Shaft of a drone motor whose outer bell turns, at up to 4,800 rpm. Heights are from the motor's mounting face.

- Two ball bearings, 8 mm bore and 5 mm wide, from -1 to 4 mm and from 17.5 to 22.5 mm. Their inner rings and the sleeve between them must be clamped endwise.
- The bell has an 8.00 mm bore from 22.5 to 31 mm and must not slip or tilt.
- The propeller sits on the bell's top face at 31 mm and is centred by its 10 mm hole. Drive torque passes from bell to propeller directly.
- The propeller lifts with up to 70 N, which the shaft must bring to the bearings from below.
- Below the lower bearing 8 mm is free.
- Rain gets in.
- 360 a year.

The shaft carries lift and keeps three things concentric; it passes no drive torque. Rain decides for stainless steel, and 303 turns cleanly. Journal, press seat and pilot are cut in one chucking, so they share an axis.

The 8 mm journal takes both bearings. Above it the seat grows to 8.03 mm, a 0.03 mm press in the bell, with a short taper to start it.

A 9.95 mm head rests on the bell's top face. Lift pushes the bell against this head, so the press fit doesn't have to hold 70 N alone. The head stands 2.5 mm up and pilots the propeller.

The lower end has an M5 thread, 10.5 mm deep, for a screw and washer. It stops 0.3 mm short of the bearing's face, so the washer clamps the inner rings and their sleeve and not the shaft's end.

The part in CadQuery (millimetres):

```python
"""Motor shaft."""

import cadquery as cq

PITCH = {3: 0.5, 4: 0.7, 5: 0.8}
LEAD_IN = 0.5
BORE_PLAY = 0.05  # the head in the propeller's hole
MOTOR_H = 31
BEARING_BORE = 8
BEARING_W = 5
LOW_BEARING_Z = -1
TOP_BEARING_Z = 17.5
BEARING_TOP = TOP_BEARING_Z + BEARING_W
SHAFT_END = LOW_BEARING_Z + 0.3  # short of the bearing, so that the end screw clamps both inner rings and their sleeve
SHAFT_HEAD_D, SHAFT_TOP, SHAFT_PRESS, SHAFT_THREAD = 10, MOTOR_H + 2.5, 0.03, 10.5


def tapped(place, d, depth):
    """A blind thread, drilled three pitches deeper."""
    return (
        place.pushPoints([(0, 0)]).hole(d, depth)
        .pushPoints([(0, 0)]).hole(d - PITCH[d], depth + 3 * PITCH[d])
    )


def shaft_profile():
    """Radius and height: the journal, the seat that is pressed in the bell, and the head that pilots the propeller."""
    journal, seat, head = BEARING_BORE / 2, (BEARING_BORE + SHAFT_PRESS) / 2, (SHAFT_HEAD_D - BORE_PLAY) / 2
    return [(journal - 0.3, SHAFT_END), (journal, SHAFT_END + 0.3), (journal, BEARING_TOP), (seat, BEARING_TOP + LEAD_IN), (seat, MOTOR_H),
            (head, MOTOR_H), (head, SHAFT_TOP - LEAD_IN), (head - LEAD_IN, SHAFT_TOP)]


shaft = (
    cq.Workplane("XZ")
    .polyline([(0, SHAFT_END), *shaft_profile(), (0, SHAFT_TOP)])
    .close()
    .revolve(360, (0, 0, 0), (0, 1, 0))
)
shaft = tapped(shaft.faces("<Z").workplane(origin=(0, 0, SHAFT_END)), 5, SHAFT_THREAD)

result = shaft
```
